This arm carries one motor of a racing quadcopter, and a single shape has to serve all four corners, 6,000 a year. With the frame's centre as datum, the motor axis is at (90.7, 70.7) mm. The root is clamped between two plates whose edges lie 76 mm from that axis, and it meets M3 screws at (24.1, 24.1), (39.1, 13) and (15.25, 15.25); the last also holds the circuit boards and must stay in place when an arm is changed, while the next arm's root begins at x = 0. The motor is 28.4 mm across, has four M3 screws with opposite pairs 16 or 19 mm apart, and a central screw head 4.7 mm wide that dips 1.3 mm below its seat; it pulls up with 13 N and should rise less than 1 mm, and its leads and, on the rear arms, a radio aerial lie along the arm in daily crashes.

The arm is routed from 4 mm phenolic laminate, which neither shorts a chafed lead nor screens the aerial. A flat plate without countersinks can be turned over, so one shape fits all corners.

Two screws get 3.2 mm holes. The board screw gets a slot open toward the centreline, so the arm slides out once that screw is slack. Four slots, running from 8 to 9.5 mm off the motor axis, take both screw patterns, and an 8.5 mm hole clears the central screw head.

Two lobes of the pad reach about 4 and 7 mm beyond the motor, so knocks there land on plate. The shank narrows to 12 mm. Stress is only about 22 MPa, but the motor rises about 3 mm at 13 N, so the stiffness target is missed. This outline needs about 6.5 mm of thickness before it flies, which cuts the rise to about 0.7 mm. A stiffer laminate alone is not enough: at 4 mm, glass-epoxy of about 20 GPa still rises about 1.2 mm, and carbon would short a chafed lead and screen the aerial.

The part in CadQuery (millimetres):

```python
"""Arm. The origin is on the motor's axis; turned over, the same piece serves the other side."""

import math

import cadquery as cq

MOTOR_X, MOTOR_Y = 90.7, 70.7
ARM_T = 4
ARM_ANGLE = 33.5  # between an arm's centre line and the long axis
ARM_GAP = 0.2  # between the roots of a front and a rear arm
ARM_SHANK = [(-48, 5.3, 150), (-17, 8.2, 30)]  # along from the motor, half width, corner radius
ARM_PAD = [(1.8, 16.2, 20), (14.2, 15.9, 8.2), (15, -21, 5.7)]  # on all four arms together, its two lobes set the frame's outline of 222 x 178
ARM_SHOULDER, ARM_NOTCH = (17.3, 33.1, 12), (34.4, 23.3, 6.5)
WAIST = (5, 17.8, 7)
PRONG_X, PRONG_IN, PRONG_OUT = 44, 8.5, 15.6
STACK_PITCH = 30.5  # standard flight stack square, M3
ARM_SCREW = 24.1
FOOT_X, FOOT_Y = 39.1, 13
M3_CLEAR = 3.2
PAD_HOLE_D, PAD_SLOT = 8.5, (8, 9.5)  # motor seat for M3 on 16 x 16 and on 16 x 19


def across_x(corners):
    return [(x, -y, r) for x, y, r in reversed(corners)]


def outline(corners):
    """A polygon from corners (x, y, radius)."""
    points = [c[:2] for c in corners]
    sketch = cq.Sketch().polygon([*points, points[0]])
    for x, y, r in corners:
        if r:
            sketch = sketch.reset().vertices(cq.selectors.NearestToPointSelector((x, y, 0))).fillet(r)
    return sketch.reset()


def on_arm(x, y, *radius):
    """A place on the frame, as seen from the rear right motor along its arm."""
    dx, dy = x - MOTOR_X, y - MOTOR_Y
    c, s = math.cos(math.radians(ARM_ANGLE)), math.sin(math.radians(ARM_ANGLE))
    return dx * c + dy * s, dy * c - dx * s, *radius


PRONG = [(PRONG_X, PRONG_OUT, 3), (PRONG_X, PRONG_IN, 2.5)]
ARM_HOLES = [on_arm(ARM_SCREW, ARM_SCREW), on_arm(FOOT_X, FOOT_Y)]

root = [ARM_NOTCH, *PRONG, (ARM_GAP / 2, PRONG_IN, 1), (ARM_GAP / 2, WAIST[1], 0), WAIST, ARM_SHOULDER]
stack = STACK_PITCH / 2
arm = (
    cq.Workplane("XY", origin=(0, 0, -ARM_T / 2))
    .placeSketch(outline([*ARM_SHANK, *ARM_PAD, *across_x(ARM_SHANK), *[on_arm(*corner) for corner in root]]))
    .extrude(ARM_T)
    .pushPoints(ARM_HOLES)
    .circle(M3_CLEAR / 2)
    .cutBlind(ARM_T)
    # open at the stack screw, so that the arm slides out once that is slack and the other two are out
    .pushPoints([on_arm(stack, stack / 2)])
    .slot2D(stack + M3_CLEAR, M3_CLEAR, 90 - ARM_ANGLE)
    .cutBlind(ARM_T)
    .pushPoints([(0, 0)])
    .circle(PAD_HOLE_D / 2)
    .cutBlind(ARM_T)
    .polarArray(sum(PAD_SLOT) / 2, 45, 360, 4)
    .slot2D(PAD_SLOT[1] - PAD_SLOT[0] + M3_CLEAR, M3_CLEAR)
    .cutBlind(ARM_T)
)

result = arm
```
